Design the dial of a rotary indexing table, which carries customers' fixtures: 1,100 mm outside, 800 mm opening. Datum is the top of the bearing's inner ring, flat from Ø936 to Ø1,001. It has eight M8 threads, 19 deep, on Ø960, from 22.5° at 45° steps, and two 10 mm pins, one round, one diamond, 22 high on that circle at 0° and 180°. The working face lies 25 above datum; the fixed outer ring ends 2 below datum. A fixed felt, 405 to 408 in radius, stands 6.4 above datum when free and needs 1.4 of squeeze. Oil lies between felt and seat; none may reach the opening. At rest the dial takes 5,990 N m of twist, 72.8 kN spread evenly, or 5 kN at the rim. Customers lift it off to drill it. Sixty a year.

The dial must come off for drilling, go back in place and roof the oil space. I turn it from flame-cut, stress-relieved C45 plate and grind both faces, so that fixtures stand parallel to the bearing's seat.

The levels give 25 mm of thickness. At the rim, 5 kN acts 49.5 mm beyond the seat; spread over about 100 mm, that is 247,500 / (100 x 25² / 6) = 24 N/mm².

Counterbores 11 deep sink the 8 mm screw heads 3 mm below the face. By friction, each screw holds 5,990 / 0.48 / 8 = 1.56 kN of the twist. The pin holes are 10.03 mm, so the dial slips over both pins.

A groove 4 wide and 5 deep clears the felt by 0.5 a side and squeezes it by 1.4. The ring weighs about 87 kg, so two M8 holes on Ø928 take eye bolts. They are blind, as oil lies beneath. The rest stays blank for the customer.

The part in build123d (millimetres):

```python
"""Dial ring. It is sold blank: it comes off its dowels to be drilled for the customer's fixtures."""

import math
from build123d import *

BORE_D = 800
DIAL_D, DIAL_T, DIAL_EDGE = 1100, 25, 1
DIAL_SCREW_R, DIAL_SCREWS = 480, 8
DIAL_SINK = 11  # depth of their counterbores
DIAL_DOWEL_ANGLES = (0, 180)
LIFTING_R = 464  # two M8 holes beside the dowels
LIFTING_DEPTH = 15  # they are blind, as the oil space lies under them
SEAL_RING_R = 403
SEAL_RING_T = 2
FELT_T = 3
FELT_GROOVE = 5
THREADS = {  # pitch, tapping drill, clearance hole, counterbore
    4: (0.7, 3.3, 4.5, 8),
    5: (0.8, 4.2, 5.5, 10),
    6: (1, 5, 6.6, 11),
    8: (1.25, 6.8, 9, 14),
    10: (1.5, 8.5, 11, 17.5),
    12: (1.75, 10.2, 13.5, 20),
}
DRILL_POINT = 0.3  # of its diameter, at 118 degrees
DOWEL_D = 10
DOWEL_SLIP = 0.03  # the part that is lowered onto two dowels has its holes so much over size, E7
FELT_R = SEAL_RING_R + SEAL_RING_T
DIAL_GROOVE = (FELT_R - 0.5, FELT_R + FELT_T + 0.5, 0, FELT_GROOVE)  # radii and levels
DIAL_SCREW_ANGLES = [(k + 0.5) * 360 / DIAL_SCREWS for k in range(DIAL_SCREWS)]
DOWN = (Align.CENTER, Align.CENTER, Align.MAX)


def polar(radius, angle):
    return radius * math.cos(math.radians(angle)), radius * math.sin(math.radians(angle))


def circle_of(radius, angles, z=0):
    return [Pos(*polar(radius, a), z) for a in angles]


def ring_section(inner, outer, low, high, edge=0):
    """A rectangle between those radii and levels, to revolve; edge chamfers it."""
    with BuildSketch(Plane.XZ) as half:
        with Locations(((inner + outer) / 2, (low + high) / 2)):
            Rectangle(outer - inner, high - low)
        if edge:
            chamfer(half.vertices(), edge)
    return half.sketch


def drilled(d, depth):
    Cylinder(d / 2, depth, align=DOWN, mode=Mode.SUBTRACT)


def tapped(d, depth):
    pitch, core = THREADS[d][:2]
    drilled(d, depth)
    drilled(core, depth + 2 * pitch)
    with Locations((0, 0, -depth - 2 * pitch)):
        Cone(0, core / 2, DRILL_POINT * core, align=DOWN, mode=Mode.SUBTRACT)


def counterbored(d, sink, depth):
    drilled(THREADS[d][2], depth)
    drilled(THREADS[d][3], sink)


with BuildPart() as dial:
    revolve(ring_section(BORE_D / 2, DIAL_D / 2, 0, DIAL_T, DIAL_EDGE), Axis.Z)
    revolve(ring_section(*DIAL_GROOVE), Axis.Z, mode=Mode.SUBTRACT)
    with Locations(*circle_of(DIAL_SCREW_R, DIAL_SCREW_ANGLES, DIAL_T)):
        counterbored(8, DIAL_SINK, DIAL_T)
    with Locations(*circle_of(DIAL_SCREW_R, DIAL_DOWEL_ANGLES, DIAL_T)):
        drilled(DOWEL_D + DOWEL_SLIP, DIAL_T)
    with Locations(*circle_of(LIFTING_R, DIAL_DOWEL_ANGLES, DIAL_T)):
        tapped(8, LIFTING_DEPTH)  # for eye bolts DIN 580 M8

result = dial.part
```
